- Cools two potted motor controllers side by side on a drone's body.
- Datum: centre of the sink's underside; x aft, y outboard.
- Controllers: tops 17 x 40 mm, centred at x = ±13, y = -1, under soft thermal pads.
- Fixing: two M3 threads on the land between them, at x = 0, y = -7 and +3. Screw heads are 5.5 mm wide and 3 mm high.
- Room: inboard of y = -10.5 an electronics box hangs 7.9 mm above the underside. Its rear part reaches down past the sink, 23.5 mm aft of centre and inboard of y = -12.5. A post stands 22.3 mm forward of centre.
- Heat: 400 W passes through each controller in hover. Taking 1% as lost, that is 8 W for the pair. Aim for a 40 K rise.
- Outdoors, -10 to +40 °C, rain.
- 200 a year.

With under 8 mm of height beneath the box, and one fin height throughout, area has to come from many low fins. A 6063 extrusion provides them along its whole length, and at 200 a year it only needs sawing, one cross slot and two holes.

The sink is 44 mm long, which just clears the post, and 45.5 mm wide, so it covers both controllers. Its 2 mm base spreads the heat. Twelve fins, 1.5 mm thick at 4 mm pitch, rise 4.5 mm and leave 1.4 mm under the box. They run fore and aft with the airstream, but the box's rear part stands 1.5 mm behind the three inboard fins and chokes their channels.

A 7 mm slot across the fins lets the screw heads sit on the base, wherever they fall between fins. About 60 cm² of surface remains. Shedding 8 W at 40 K asks for 33 W/m²K, or 44 W/m²K from the 45 cm² that is left if the three choked fins count for nothing. Either needs moving air. Hover, with little airflow, has to be tested.

The model, in FreeCAD:

```python
"""Heat sink."""

import FreeCAD as App
import Part
from FreeCAD import Vector

M3_CLEAR = 3.4
SINK_LONG = 44
SINK_BASE = 2
SINK_SCREWS = (-7, 3)
SINK_SLOT = 7
FIN_COUNT, FIN_THICK, FIN_PITCH, FIN_HIGH = 12, 1.5, 4, 4.5
SINK_WIDE = FIN_PITCH * (FIN_COUNT - 1) + FIN_THICK

base = Part.makeBox(SINK_LONG, SINK_WIDE, SINK_BASE,
                    Vector(-SINK_LONG / 2, -SINK_WIDE / 2, 0))

fin_long = (SINK_LONG - SINK_SLOT) / 2
fins = []
for i in range(FIN_COUNT):
    y = -SINK_WIDE / 2 + i * FIN_PITCH
    for x in (-SINK_LONG / 2, SINK_SLOT / 2):
        fins.append(Part.makeBox(fin_long, FIN_THICK, FIN_HIGH, Vector(x, y, SINK_BASE)))
sink = base.multiFuse(fins).removeSplitter()

for y in SINK_SCREWS:
    sink = sink.cut(Part.makeCylinder(M3_CLEAR / 2, SINK_BASE + 2, Vector(0, y, -1)))

result = sink
Part.show(result)
```
